Two of these carry a drone's landing legs and hang its 50 kg hopper module from the aircraft, 16,000 a year in all. Measured from the middle of its length, leg sockets 36 mm across are welded underneath at ±102 mm and 25 mm square rails butt against its inner side at ±109.5 mm, flush above and below; M6 bolts come up at ±75 mm, 9 mm inward of the centreline, each inside a 10 mm spacer that carries the clamping force to the aircraft. One of the two also holds a cable clamp underneath on two 4.2 mm tapping screws, at −4 and 28 mm and 2 mm inward. Each foot, 226 mm further out and 216 mm fore or aft of its socket, bears 253 N standing and about three times that in a hard landing.

Each leg both bends and twists this member, and welding softens it, so I want a closed section with thick walls. A 50 × 25 mm box of 6061-T6 matches the rails' height and is wide enough to weld a 36 mm socket under it.

Standing, a leg bends it with 253 N × 226 mm = 57 N·m, or 12 MPa; a hard landing gives about 37. The 6 mm wall is there for the places where a socket's load enters through the lower face alone; there I estimate 115 MPa in a hard landing, against 120 allowed for the unaged weld, so this needs a drop test.

For each module bolt the upper wall has a 10.2 mm hole and the lower one 6.6 mm. The spacer drops in from above and stands on the lower wall, so the bolt does not squeeze the box.

Both tubes are sawn to 252 mm and drilled alike, including the clamp's screw holes.

The model, in build123d:

```python
"""Cross tube."""

from math import acos, sin, tan
from build123d import *

TAP_DRILL = {2.5: 2.05, 3: 2.5, 4: 3.3, 5: 4.2, 6: 5, 8: 6.8, 10: 8.5}
LEG_TOP = (102, 168, 622)
RAIL = 25
CROSS_W = 50
CROSS_WALL = 6
CROSS_CORNER = 3.5
CROSS_END = 126
LOCK_BOLT = (75, 159)
PLUG_Y = -16
PLUG_MOUTH = -12
SIDE = Plane((0, 0, 0), (1, 0, 0), (0, -1, 0))      # sketches in x and z
END = Plane.YZ                                       # sketches in y and z


def outline(points, radius=0):
    """A face from corners (x, y) or (x, y, radius)."""
    corners, edges = [], []
    for k, p in enumerate(points):
        at, r = Vector(p[:2]), p[2] if len(p) > 2 else radius
        a, b = ((Vector(points[i % len(points)][:2]) - at).normalized() for i in (k - 1, k + 1))
        half = acos(max(-1, a.dot(b))) / 2
        corners.append((at + a * (r / tan(half)), at + (a + b).normalized() * (r / sin(half) - r), at + b * (r / tan(half))) if r else (at,))
    for here, after in zip(corners, corners[1:] + corners[:1]):
        if len(here) == 3:
            edges.append(Edge.make_three_point_arc(*here))
        if (after[0] - here[-1]).length > 1e-6:
            edges.append(Edge.make_line(here[-1], after[0]))
    return Face(Wire(edges))


def turned(profile, about=Axis.Z):
    """A profile of (radius, z) revolved about z, or of (x, radius) about x."""
    return Solid.revolve((SIDE if about == Axis.Z else Plane.XY) * outline(profile), 360, about)


def cut(*solids):
    add([s for part in solids for s in part.solids()], mode=Mode.SUBTRACT)


def hole(at, along, d, depth, tap=0, ream=False):
    """A drilled hole, full size to that depth; tap: the depth of its thread."""
    return {"at": tuple(at), "along": tuple(along), "d": d, "depth": depth, "tap": tap, "ream": ream}


def drill(holes):
    tools = []
    for h in holes:
        r = h["d"] / 2
        core = TAP_DRILL[h["d"]] / 2 if h["tap"] else r
        thread = [(r, h["tap"]), (core, h["tap"])] if h["tap"] else []
        tools.append(Plane(h["at"], z_dir=h["along"]) * turned([(0, -0.5), (r, -0.5), *thread, (core, h["depth"]), (0, h["depth"] + 0.6 * core)]))
    cut(*tools)


CROSS_HOLES = [hole((s * LOCK_BOLT[0], LEG_TOP[1] - LOCK_BOLT[1], side * RAIL / 2), (0, 0, -side), d, CROSS_WALL + 2) for s in (1, -1) for side, d in ((1, 10.2), (-1, 6.6))]
GUIDE_HOLES = [hole((PLUG_MOUTH + x, PLUG_Y + 18, -RAIL / 2), (0, 0, 1), 3.5, CROSS_WALL + 2) for x in (8, 40)]
CROSS_HOLES += GUIDE_HOLES
wide = CROSS_W
high = RAIL
wall = CROSS_WALL
half = CROSS_END
on = END
holes = CROSS_HOLES
corner = CROSS_CORNER

with BuildPart() as part:
    with BuildSketch(on):
        RectangleRounded(wide, high, corner or wall + 0.5)
        RectangleRounded(wide - 2 * wall, high - 2 * wall, 0.5, mode=Mode.SUBTRACT)
    extrude(amount=half, both=True)
    drill(holes)

result = part.part
```
